Four copper bridges float in a moulded carrier, one to a cell, and slide onto contact blades as a busbar joint closes. This part shuts the cells at the front and pushes the bridges. Datum: joint centre, x along, z across, y backward, in mm.

- Carrier: glass-filled PA6; walls 1.5 thick at z = 0, ±15 and ±29, with front rims at y = -8.7; ears out to x = ±56.
- The housing's inner face lies at y = -9.7.
- Four studs, 3.5 across, at (±52, ±25) pass through.
- Bridges: two plates 1.5 thick and 2.5 apart, with front edges at y = -5.
- Springs fill each cell beyond x = ±28.8, up to y = -8.4.
- Thrust: 60 N a pole, backward.
- 500 V between poles; no open path from cell to cell. Warm, flame-retardant.
- 5,000 a year.

Only 1 mm lies between the carrier's rims and the housing, so the lid is a flat plate 1 mm thick, 112 x 59.5 mm. It is moulded in PA6-GF30 V0, the carrier's own material, so that it can be welded ultrasonically along every wall. That shuts each pole in its own cell, and it lets the walls support the thin plate every 14 or 15 mm.

The bridges' edges lie 3.7 mm behind the plate. Five ribs in each cell, 1 mm thick and 12 mm apart, reach back to them. Each rib passes on 60 / 5 = 12 N. On two plate edges of 1.5 mm that is 4 MPa.

The outer ribs stand at x = ±24, clear of the springs. All ribs stop 0.2 mm short of the carrier's walls, so the lid drops in freely. Four 3.7 mm holes fit over the studs and locate it for welding.

The model, in build123d:

```python
"""Carrier lid. The front stop of the bridges, which keeps them and their springs off the housing. The carrier's studs locate it."""

from build123d import *

POLE_PITCH = 15
BETWEEN = [-POLE_PITCH, 0, POLE_PITCH]
BARRIER_Z = 29                          # wall between the outer poles and earth
BARRIERS = [-BARRIER_Z, *BETWEEN, BARRIER_Z]
SIDES = (1, -1)
DRAFT, GAP = 0.6, 0.2                   # on moulded walls; play between mouldings
ROOT_R = 0.4                            # on the plate's four outer corners
WALL = 1.8
PANEL_Y = -11.5
STUD_X, STUD_Z, STUD_D = 52, 25, 3.5
CEILING_Y = PANEL_Y + WALL
LID_Y = (CEILING_Y, CEILING_Y + 1)      # the lid is welded on all walls of the carrier, and shuts each pole in a cell of its own
THRUST_RIBS, THRUST_T = range(-24, 25, 12), 1               # in each cell: they push the bridge onto the blades, 60 N a pole
CARRIER_WALL = 1.5
CARRIER_EAR = 56
BRIDGE_Y = (-5, 5)
SLOT_Y = (BRIDGE_Y[0], BRIDGE_Y[1] + 2 * GAP)               # from the thrust ribs to the carrier's floor
FAR = 200                               # for cuts that go right through


def mid(span):
    return (span[0] + span[1]) / 2


def size(span):
    return abs(span[1] - span[0])


def about(centre, width):
    return centre - width / 2, centre + width / 2


def drafted(plane, wide, high, deep, mode, radius=0):
    with BuildSketch() as foot:
        Rectangle(wide, high)
        if radius:
            fillet(foot.vertices(), radius)
    block = plane * extrude(foot.sketch, amount=deep, taper=DRAFT, mode=Mode.PRIVATE)
    add(block, mode=mode)


def pad(x, y, z, mode=Mode.ADD, radius=0):
    """A moulded block or pocket that stands on y[0] and narrows by its draft toward y[1]."""
    drafted(Plane((mid(x), y[0], mid(z)), (1, 0, 0), (0, y[1] - y[0], 0)), size(x), size(z), size(y), mode, radius)


def rounds(places, d, y=(-FAR, FAR), mode=Mode.SUBTRACT):
    """Holes or pins along y at the places (x, z)."""
    with Locations(*[(x, mid(y), z) for x, z in places]):
        Cylinder(d / 2, size(y), rotation=(90, 0, 0), mode=mode)


def pair(x, z):
    return [(x, side * z) for side in SIDES]


def four(x, z):
    return pair(x, z) + pair(-x, z)


with BuildPart() as lid:                                # without the ridges that melt in welding
    pad(about(0, 2 * CARRIER_EAR), LID_Y[::-1], about(0, 2 * BARRIER_Z + CARRIER_WALL), radius=ROOT_R)
    for low, high in zip(BARRIERS, BARRIERS[1:]):
        for x in THRUST_RIBS:
            pad(about(x, THRUST_T), (LID_Y[1], SLOT_Y[0]), (low + CARRIER_WALL / 2 + GAP, high - CARRIER_WALL / 2 - GAP))
    rounds(four(STUD_X, STUD_Z), STUD_D + GAP)

result = lid.part
```
